Please draw the seal between the drone's fertiliser hopper and the metering unit bolted beneath it. We make 200 craft a year.

Measured from the outlet's axis, the hopper's underside is flat out to 146 mm diameter, with a 100 mm outlet. Six threaded inserts are set in it on a 128 mm circle, at 30° and every 60°, and their flat heads, 9 mm across, stand 1 mm proud. The metering unit meets them with a flat metal ring, 100 mm inside and 146 mm outside, and M4 screws pull it up against the insert heads. Your part is glued to that ring.

It has to keep fertiliser dust and wash water in, and survive the unit being taken off for cleaning.

The insert heads act as stops: the metal ring can come no closer than 1 mm. So I drew the gasket 1.5 mm thick, in soft closed-cell EPDM sponge, to be squeezed by 0.5 mm, a third, however hard the screws are turned. That takes some 400 N in all, and leaves room for the sheet's tolerance.

Solid rubber would fail here, even at 1.2 mm thick and squeezed by only 0.2 mm, a sixth. Rubber keeps its volume, and a band 22 mm wide and that thin, held by glue and friction, can hardly flow sideways. A sixth would take some 50 N/mm², or 400 kN over its 8,000 mm², and six M4 screws give about 20 kN at most. The joint would close near the screws and stay almost unsqueezed between them. The sponge has gas in its cells to give way instead.

EPDM rubber suits water and fertiliser salts and recovers when the unit comes off. The ring is laser-cut from sheet.

Its bore is 100 mm, flush with the outlet. The outside is 144 mm, which keeps the edge 1 mm inside both faces. The six holes are 9.6 mm, sized for the insert heads and not for the screws. A smaller hole would trap rubber under a head and hold the joint open. Outside each hole 3.2 mm of rubber remains, and 9.2 mm on the side toward the granules.

CAD program (FreeCAD, mm):

```python
"""Outlet gasket."""

import math
import FreeCAD as App
import Part
from FreeCAD import Vector

OUTLET_D = 100
OUTLET_FLANGE = 146
OUTLET_PCD = 128
OUTLET_GASKET_T = 1.5  # soft closed-cell EPDM sponge, squeezed by a third


def swung(x, y, degrees):
    c, s = math.cos(math.radians(degrees)), math.sin(math.radians(degrees))
    return x * c - y * s, x * s + y * c


def ring(radius, count, start=0):
    return [swung(radius, 0, start + 360 * k / count) for k in range(count)]


def holes(work, points, d, depth, level):
    """Holes that go into the work behind the plane."""
    return work.cut([Part.makeCylinder(d / 2, depth, Vector(x, y, level - depth)) for x, y in points])


def tube(d, wall, length):
    return Part.makeCylinder(d / 2, length).cut(Part.makeCylinder(d / 2 - wall, length))


OUTLET_BOLTS = ring(OUTLET_PCD / 2, 6, 30)
thickness = OUTLET_GASKET_T
hole = 9.6
outside = OUTLET_FLANGE - 2

piece = tube(outside, (outside - OUTLET_D) / 2, thickness)
piece = holes(piece, OUTLET_BOLTS, hole, thickness, thickness)

result = piece
Part.show(result)
```
